A laboratory rod stand needs its upright. A clamp slides and swivels on it by hand, carrying a small instrument out to one side.

- Datum: the flat top of the iron base, z = 0. The base has a vertical M8 thread right through its 22 mm thickness.
- The clamp has a reamed 10 H7 bore, 58 mm long. Its centre must be usable from z = 85 to z = 285 with the whole bore on the column.
- The clamp is fitted over the top end.
- An M8 stud in the clamp presses on the column with about 900 N.
- The overhung instrument bends the column with up to 1.3 N·m.
- Saline drips and alcohol wiping.
- 300 a year.

The clamp's highest position needs 285 + 29 = 314 mm of bar. I make it 352, which leaves 38 mm in hand. The steel is stainless 316, which needs no coating that a sliding clamp would scrape off. Stainless 303 turns more freely, but its sulphur makes it prone to pitting where saline dries on it. 316 is without that sulphur and has molybdenum, which resists pitting, so I accept the slower turning.

The bar is ground to 9.92 mm, so it slides in a 10 H7 bore with about 0.08 mm of play. The foot is an M8 thread 14 mm long, inside the base's 22. A 2.5 mm relief at its root lets the bar's shoulder pull down flat on the base, and that face keeps the column upright. If the clamp is swung while its stud still grips, friction of 0.15 at the stud and at the bore's far wall twists the column with 2 × 0.15 × 900 N × 5 mm = 1.3 N·m, and one way unscrews it. So the thread goes in with thread lock.

The relief is the weakest section, 6.25 mm across. If it took the whole 1.3 N·m of bending it would see 1,300 / 24 mm³ = 54 MPa, and the twist would add 1,300 / 48 mm³ = 27 MPa of shear. Together they come to about 72 MPa, which is low for this steel. A 0.5 mm chamfer at the top leads the clamp on.

The model, in CadQuery:

```python
"""Column, of stainless 316 because saline drips on it."""

import cadquery as cq

PITCH = {2: 0.4, 2.5: 0.45, 3: 0.5, 5: 0.8, 6: 1, 8: 1.25}
COLUMN_M = 8
ROD_D = 9.92
COLUMN_L, COLUMN_THREAD = 352, 14


def thread_end(m, length, way=1):
    """Half section of a male thread that stands on z = 0: relief, thread and chamfered tip."""
    root, relief, lead = m / 2 - 0.7 * PITCH[m], 2 * PITCH[m], 0.7 * PITCH[m]
    return [(r, way * z) for r, z in [(root, 0), (root, relief), (m / 2, relief), (m / 2, length - lead), (root, length), (0, length)]]


column = (
    cq.Workplane("XZ")
    .polyline([(0, COLUMN_L), (ROD_D / 2 - 0.5, COLUMN_L), (ROD_D / 2, COLUMN_L - 0.5), (ROD_D / 2, 0), *thread_end(COLUMN_M, COLUMN_THREAD, -1)])
    .close()
    .revolve(360, (0, 0), (0, 1))
)

result = column
```
